A safety scanner looks out through a slot in the left front corner of a machine's steel nose. We need the lining that closes the slot towards the inside, so that dust and water stay out and no edges show.

From the machine's middle, x left, y rearward, z up: the nose's outer faces are at y -575 and x 330, joined by a 120 mm radius, in 2 mm sheet. The slot is 52 mm high, centred at z 266. It starts in a half ellipse at x 156 in front, runs round the corner and ends likewise at y -355 on the side.

The scanner is a 62 mm cylinder, axis at x 272, y -510. It comes down from above and ends at z 247. Its view must use the slot's whole length. A floor plate starts at z 330. 200 a year; small moulds are possible.

The view sets the shape. From each end of the slot a rounded trough runs in towards the scanner, so that nothing solid stands between its axis and the slot's ends. In front the trough follows the slot's half ellipse. On the side that would give 17° to the nose's side, but the line from the slot's end to the axis lies at 20.5°, and the pocket's wall would hide the slot from about y -419 on, its last 64 mm. So this trough runs in at 21° from the slot's end, and its centre line meets the nose's outer face at y -428. At the flange it is up to 0.6 mm wider than the slot, which leaves about 7 mm of the flange to bond. Round the scanner is a well, 76 mm wide and 46 mm high, with about 6 mm beside the cylinder and 3 mm under it.

Such a hollow can't be folded, and forming would thin its deep well. So it is injection moulded in dark grey ABS with a 2.6 mm wall. The whole inside opens outward along the corner's diagonal, and 1° of draft lets the core leave that way. The 64 mm hole for the scanner is upright, across that direction, so a slide makes it.

A flange reaches 8 mm past the slot all round and follows the inside of the nose with a 0.1 mm gap for adhesive. Bonding leaves no screw heads outside and seals the edge. The scanner's hole leaves 1 mm all round the cylinder, where dust and water could get in. So a strip of soft closed-cell foam, 2 mm thick and 10 mm high, is stuck round the scanner from z 287 up before it is lowered in, and the hole's rim squeezes it to 1 mm.

The model, in CadQuery:

```python
"""Left pocket."""

import math
import cadquery as cq


def sin(angle):
    return math.sin(math.radians(angle))


def cos(angle):
    return math.cos(math.radians(angle))


HALF = 330  # half the width
FRONT, REAR = -575, 526
NOSE_R, TAIL_R = 120, 8  # corners in plan
PANEL, GLUE = 2, 0.1
LINER_WALL, DRAFT, POCKET_FLANGE = 2.6, 1, 8
SLOT_H = 52
FRONT_SLOT_Z = 266
FRONT_SLOT_X, FRONT_SLOT_Y = (156, 208), (-355, -444)  # tip, and where the slot is at full height
FLOOR_Z = 330
SCANNER_D = 62
WELL = (46, 76)  # height and width of the room behind a front slot
FRONT_SCANNER = (272, -510, 15)
FLANK_TURN = 21  # the side trough's angle to the nose; from the slot's end, the scanner's axis lies at 20.5


def slot_end(plane, tip, full, far, z, depth, grown=0):
    """One end of a scanner slot: a half ellipse, then full height as far as the corner."""
    half_height = SLOT_H / 2 + grown
    start = math.copysign(90, full - tip)
    rise = math.copysign(half_height, full - tip)
    return (
        plane.moveTo(full, z + rise)
        .ellipseArc(abs(tip - full) + grown, half_height, start, start + 180)
        .lineTo(far, z - rise)
        .lineTo(far, z + rise)
        .close()
        .extrude(depth, both=True)
    )


def corner_slot(across, along, end_y, z, depth, grown=0):
    """The cutter of a slot that runs round a corner."""
    nose = cq.Workplane("XZ", origin=(0, end_y, 0))
    flank = cq.Workplane("YZ", origin=(HALF, 0, 0))
    return slot_end(nose, *across, HALF + 20, z, depth, grown).union(
        slot_end(flank, *along, end_y - 20, z, depth, grown)
    )


def pocket_room(wall):
    """The two troughs that run into a front corner slot, and the well round its scanner."""
    (x_tip, x_full), y_tip, r = FRONT_SLOT_X, FRONT_SLOT_Y[0], SLOT_H / 2
    front, flank = math.degrees(math.asin(r / (x_full - x_tip))), FLANK_TURN
    troughs = [
        ((x_full, FRONT), (cos(front), sin(front)), (sin(front), -cos(front))),
        ((HALF, y_tip - r / sin(flank)), (-sin(flank), -cos(flank)), (cos(flank), -sin(flank))),
    ]

    well = cq.Plane(origin=(*FRONT_SCANNER[:2], FRONT_SLOT_Z), xDir=(0, 0, 1), normal=(-1, 1, 0))
    outline = cq.Sketch().rect(WELL[0] + 2 * wall, WELL[1] + 2 * wall).vertices().fillet(4 + wall)
    room = (
        cq.Workplane(well)
        .workplane(offset=-40)
        .placeSketch(outline)
        .extrude(40 + WELL[1] / 2 + wall, taper=DRAFT)
    )

    back = r + wall
    x0, y0 = -back * sin(DRAFT), back * cos(DRAFT)
    x1, y1 = x0 + 100 * cos(DRAFT), y0 + 100 * sin(DRAFT)
    for at, along, outward in troughs:
        plane = cq.Plane(origin=(*at, FRONT_SLOT_Z), xDir=(*outward, 0), normal=(*along, 0))
        room = room.union(
            cq.Workplane(plane)
            .moveTo(x0, y0)
            .threePointArc((-back, 0), (x0, -y0))
            .lineTo(x1, -y1)
            .lineTo(x1, y1)
            .close()
            .extrude(190, both=True)
        )
    return room


def inner_plan(inset):
    return (
        cq.Workplane("XY")
        .center(0, (FRONT + REAR) / 2)
        .rect(2 * (HALF - inset), REAR - FRONT - 2 * inset)
        .extrude(400)
        .edges("|Z and <Y")
        .fillet(NOSE_R - inset)
        .edges("|Z and >Y")
        .fillet(max(TAIL_R - inset, 0.5))
    )


# a foam strip on the scanner fills the gap of 1 mm
scanner_way = (
    cq.Workplane("XY", origin=(*FRONT_SCANNER[:2], FRONT_SLOT_Z))
    .circle(SCANNER_D / 2 + 1)
    .extrude(FLOOR_Z - FRONT_SLOT_Z)
)

flange = corner_slot(FRONT_SLOT_X, FRONT_SLOT_Y, FRONT, FRONT_SLOT_Z, 50, POCKET_FLANGE).cut(
    inner_plan(PANEL + GLUE + LINER_WALL)
)
pocket = (
    pocket_room(LINER_WALL)
    .union(flange)
    .intersect(inner_plan(PANEL + GLUE))
    .cut(pocket_room(0))
    .cut(scanner_way)
)

result = pocket
```
